Lower bearing for a gear shaft in a servo, 5,000 a year. The datum is the upper face of the aluminium deck that holds it, in mm.

- Deck: 2.0 thick, with a 4.0 hole right through. The motor's face lies against the deck's underside and partly covers the hole.
- Shaft: hardened and ground, 2.485 across, reaching down to -1.8, with a 0.15 chamfer at that end. Radial play should be small, as it shows up at the servo's output.
- Load: 210 N at stall, about a third of that in steady holding; up to 390 rpm, reversing.
- A separate gear spins on the same shaft just above. Its lower face is at 0.25, and its end thrust must not wear the deck.
- Grease for life.

A ball bearing thin enough for a 2 mm deck is too weak for 210 N, and the shaft turns slowly. A plain bush does the job. On the 1.7 mm of bore that really bears, 210 N makes 50 MPa, which calls for phosphor bronze on a hardened journal.

It is turned from bar with a 4.03 mm outside, a press fit in the 4.0 mm hole. Pressing closes the bore, so a reamer sizes it to 2.5 mm afterwards and leaves 0.015 mm of play.

The body is 1.9 mm long and ends 0.1 mm short of the motor's face. On top a collar, 4.8 mm across and 0.2 mm thick, takes the free gear's thrust instead of the deck. It can't be thicker, as the gear begins at 0.25 mm. A chamfer of 0.15 mm leads the shaft in.

The model, in CadQuery:

```python
"""Deck bush, drawn upside down: z = 0 is the deck's upper face, the collar lies under it and the body runs up into the deck."""

import cadquery as cq

LEAD_IN = 0.2

BUSH_PRESS = 0.03
DECK_BUSH = (2.5, 4, 1.9, 4.8)
BUSH_COLLAR = 0.2
BORE_EDGE = 0.15


def turned(*outline):
    """A half section in the XZ plane, from (diameter, height) corners."""
    return cq.Workplane("XZ").polyline([(d / 2, z) for d, z in outline]).close()


bore, seat, length, flange = DECK_BUSH
seat += BUSH_PRESS

result = turned(
    (bore, BORE_EDGE - BUSH_COLLAR), (bore + 2 * BORE_EDGE, -BUSH_COLLAR), (flange, -BUSH_COLLAR), (flange, 0), (seat, 0),
    (seat, length - LEAD_IN), (seat - LEAD_IN, length), (bore, length),
).revolve(360, (0, 0, 0), (0, 1, 0))
```
